An obstacle radar looks forward out of a recess in a boat's bow. It needs a hood against falling spray, sun and careless hands.

Take the foot of the recess's aft wall, on the centreline, as datum, with x forward and z up. The radar is 100 mm wide and fills x = 1 to 23 and z = 3 to 67. Nothing may hang in front of it. The recess is open above; its half width is 58 mm at x = 0 and 65 mm at x = 27.

Behind and beside the recess lies an arched plastic cowl. Its centreline is 95 mm high at x = -58 and 85 mm at x = 0. M3 threads lie under it at x = -47, y = ±56 and at x = 6, y = ±79. A camera cover ends at x = -65 and must still lift off.

There is no load beyond handling and water. 150 a year, white.

The underside must follow a doubly curved cowl while the top is a plain sloping roof, so the thickness changes everywhere. Sintered PA12 makes that without a tool, which 150 a year would hardly repay. White paint finishes it.

The hood starts at x = -58, 7 mm clear of the camera cover, and blends into the cowl there. Its roof runs out to x = 27, about 4 mm past the radar's face, so it shelters the radar without reaching far into its view. Over the recess the roof thins from 3.8 mm at the wall to 2.5 mm at the lip. Its underside is 87.5 mm above the datum, which leaves 20 mm over the radar.

A 2 mm flange spreads to 90 mm each side and lies on the cowl. Four 3.4 mm holes take the screws, clear of the hood's sides. Round them 6.5 mm spot faces, 0.3 mm deep, seat the heads and leave 1.7 mm of flange beneath.

The model, in build123d:

```python
"""Visor. Hood over the radar. Drawn in the boat's axes: the foot of the recess's aft wall lies at x = 1266, z = 291."""

import math
from bisect import bisect
from functools import cache
from build123d import *

COWL_WALL = 2
BOND = 0.15  # glue line between the deck's arch and the cowl on it, and the gap between cowl and hood
FENDER_TOP = 220
DECK_SLOPE = 3.4
HATCH_AFT = 247
HATCH_Z = 319.5


def deck_z(x):
    return HATCH_Z + (x - HATCH_AFT) * math.tan(math.radians(DECK_SLOPE))


ROOF = [*((x, deck_z(x), y, fall, FENDER_TOP) for x, y, fall in ((-40, 262, 0.46), (247, 262, 0.5), (787, 256, 0.5), (845, 254, 0.46), (860, 254, 0.45))),
        (905, 354.5, 252, 0.38, 220), (950, 353.7, 250, 0.32, 220),
        *((x, 352.5 - 4 * (x - 1000) / 165, 246 - 34 * (x - 1000) / 165, 0.3, FENDER_TOP) for x in (990, 1000, 1165, 1175)),
        (1257, 336, 182, 0.3, 220), (1330, 318, 146, 0.3, 220), (1395, 297, 104, 0.3, 220), (1428, 291, 70, 0.3, 220),
        (1470, 262, 30, 0.3, 214), (1502, 239, 16, 0.3, 190), (1556, 208, 12, 0.3, 164)]
ARCH_STATIONS = [*range(802, 874, 8), *range(874, 1030, 12), 1030, 1048, 1070, *range(1094, 1360, 28), 1368, 1386, 1402, 1417, 1432]
ARCH = [(790, 0, 0, 20, 50), (802, 0, 0, 20, 54), (820, 6.5, 6.5, 26, 80), (842, 16.5, 16, 46, 114), (862, 19.5, 16, 92, 141), (889, 25, 16, 130, 165), (931, 32, 16, 160, 190),
        (954, 35.5, 14.5, 176, 204), (982, 38.5, 10, 201, 226), (1012, 40.5, 6, 219, 234), (1094, 42, 5, 206, 218), (1170, 39, 5, 190, 202), (1257, 40, 5, 162, 173),
        (1293, 38, 5, 146, 156), (1341, 29, 5, 120, 131), (1394, 13, 3, 86, 96), (1432, 0, 0, 48, 58), (1470, 0, 0, 18, 24), (1502, 0, 0, 9, 12), (1556, 0, 0, 7, 9)]
SCOOP_AFT = 1266
SCOOP_SIDES, SCOOP_NOSE = ((SCOOP_AFT, 58), (1394, 90)), 1423
VISOR_AFT, VISOR_FORE, VISOR_Z = 1208, 1293, 381
VISOR_SCREWS = [(x, side * y) for x, y in ((1219, 56), (1272, 79)) for side in (1, -1)]


def along(rows, x):
    """The row at x, on fair curves that pass through the given rows and never overshoot them."""
    k = min(max(bisect([r[0] for r in rows], x) - 1, 0), len(rows) - 2)

    def rate(j, i):
        j = min(max(j, 0), len(rows) - 2)
        return (rows[j + 1][i] - rows[j][i]) / (rows[j + 1][0] - rows[j][0])

    def slope(j, i):
        p, q = rate(j - 1, i), rate(j, i)
        return 2 * p * q / (p + q) if p * q > 0 else 0

    a, b = rows[k], rows[k + 1]
    h = b[0] - a[0]
    t = (x - a[0]) / h
    return [(1 + 2 * t) * (1 - t) ** 2 * a[i] + t * t * (3 - 2 * t) * b[i] + h * t * (1 - t) * ((1 - t) * slope(k, i) - t * slope(k + 1, i)) for i in range(1, len(a))]


def strakes(port):
    """Both sides of a section from its port corners (y, z, ease): straights, and a parabola round each corner. Points are y + zj."""
    corners = [(-y, z, ease) for y, z, ease in port[::-1]] + port
    points = [complex(y, z) for y, z, _ in corners]
    out, last = [], points[0]
    for before, here, after, (*_, ease) in zip(points, points[1:], points[2:], corners[1:]):
        a, b = (here + (p - here) * min(ease / abs(p - here), 0.47) for p in (before, after))
        out += [[last, a], [a, here, b]]
        last = b
    return [*out, [last, points[-1]]]


def bezier(poles, t):
    while len(poles) > 1:
        poles = [a + (b - a) * t for a, b in zip(poles, poles[1:])]
    return poles[0]


def frame(section, x, inset, lid, flat=False):
    """The wire at station x, inset from the lines square to the skin, and closed at the height lid."""
    edges, ends = [], []
    for poles, aft, fore in zip(section(x), section(x - 0.01), section(x + 0.01)):
        steps = (1, 4, 8, 12)[len(poles) - 2]
        points = []
        for t in (k / steps for k in range(steps + 1)):
            way = bezier(poles, t + 1e-4) - bezier(poles, t - 1e-4)
            inward = 1j * way / abs(way) * (1 if lid > poles[0].imag else -1)
            slope = ((bezier(fore, t) - bezier(aft, t)) / 0.02 / inward).real
            square = math.hypot(1, slope)
            p = bezier(poles, t) + inward * inset * (square if flat else 1 / square)
            points.append(Vector(x if flat else x - inset * slope / square, p.real, p.imag))
        points[0] = ends[-1] if ends else points[0]
        ends += [points[0], points[-1]]
        edges.append(Edge.make_spline(points, parameters=list(range(steps + 1))) if steps > 1 else Edge.make_line(*points))
    rim = [ends[-1], Vector(x, ends[-1].Y, lid), Vector(x, ends[0].Y, lid), ends[0]]
    return Wire(edges + [Edge.make_line(a, b) for a, b in zip(rim, rim[1:])])


def faired(section, stations, inset, lid):
    """The solid lofted through the frames."""
    return Solid.make_loft([frame(section, x, inset, lid, x in (stations[0], stations[-1])) for x in stations])


def arch(x):
    crown, rise, edge, foot = along(ARCH, x)
    top = along(ROOF, x)[0]
    return [(0.3 * edge, top + crown, 99), (0.72 * edge, top + rise + 0.55 * (crown - rise), 99), (edge, top + rise, 9), (foot, top, 9)]


def cowl_section(x):
    return strakes(arch(x) + [(along(ARCH, x)[3] + 30, along(ROOF, x)[0], 0)])


@cache
def cowl_body(inset):
    return faired(cowl_section, ARCH_STATIONS, inset, 260)


def about_z(*points):
    """The half section through (z, radius) points."""
    return Face(Wire.make_polygon([(r, 0, z) for z, r in points]))


def bore(diameter, depth, place, point=False):
    """A hole that runs down from the place; with point, it ends in a drill's cone."""
    r = diameter / 2
    return Solid.revolve(about_z((0, 0), (0, r), (-depth, r), (-depth - 0.6 * r * point, 0)), 360, Axis.Z).moved(place)


def through(diameter, place, reach=8):
    """A hole through a shell, square to its skin at the place."""
    return Solid.make_cylinder(diameter / 2, 2 * reach).moved(place * Pos(0, 0, -reach))


def upright(face, low, high):
    return Solid.extrude(face.moved(Pos(0, 0, low)), (0, 0, high - low))


@cache
def on_arch(x, y):
    """The place on the deck's arch, square to its skin."""
    point, normal = cowl_body(0).find_intersection_points(Axis((x, y, 500), (0, 0, -1)))[0]
    return Plane(point, x_dir=Vector(normal.Z, 0, -normal.X), z_dir=normal).location


def scoop(grown=0.0):
    """The bow recess in plan."""
    (x0, y0), (x1, y1) = SCOOP_SIDES
    with BuildSketch() as outline:
        with BuildLine():
            Polyline((x1, y1), (x0, y0), (x0, -y0), (x1, -y1))
            ThreePointArc((x1, -y1), (SCOOP_NOSE, 0), (x1, y1))
        make_face()
        fillet(outline.vertices(), 4)
        if grown:
            offset(amount=grown)
    return outline.face()


(x0, y0), _ = SCOOP_SIDES
with BuildPart() as hood:
    for x, z, half in ((VISOR_AFT - 2, VISOR_Z + 4, 40), (VISOR_FORE + 1, VISOR_Z, 68)):
        with BuildSketch(Plane.YZ.offset(x)) as section:
            Polygon((-half, z), (-half - 18, z - 50), (half + 18, z - 50), (half, z), align=None)
            fillet(section.vertices().group_by(Axis.Y)[-1], 6)
    loft()
with BuildSketch() as plan:
    Polygon((VISOR_AFT, -62), (VISOR_FORE - 16, -90), (VISOR_FORE, -78), (VISOR_FORE, 78), (VISOR_FORE - 16, 90), (VISOR_AFT, 62), align=None)
    fillet(plan.vertices(), 6)
with BuildPart() as visor:
    add(cowl_body(-2 * COWL_WALL - 2 * BOND) & upright(plan.face(), 330, 400))
    add(hood.part & upright(plan.face(), 330, 400))
    add([cowl_body(-COWL_WALL - 2 * BOND), upright(scoop(), 320, VISOR_Z - 2.5)], mode=Mode.SUBTRACT)
    add([through(3.4, on_arch(*p)) for p in VISOR_SCREWS], mode=Mode.SUBTRACT)
    add([bore(6.5, 20, on_arch(*p) * Pos(0, 0, 2 * COWL_WALL + 20)) for p in VISOR_SCREWS], mode=Mode.SUBTRACT)

result = visor.part
```
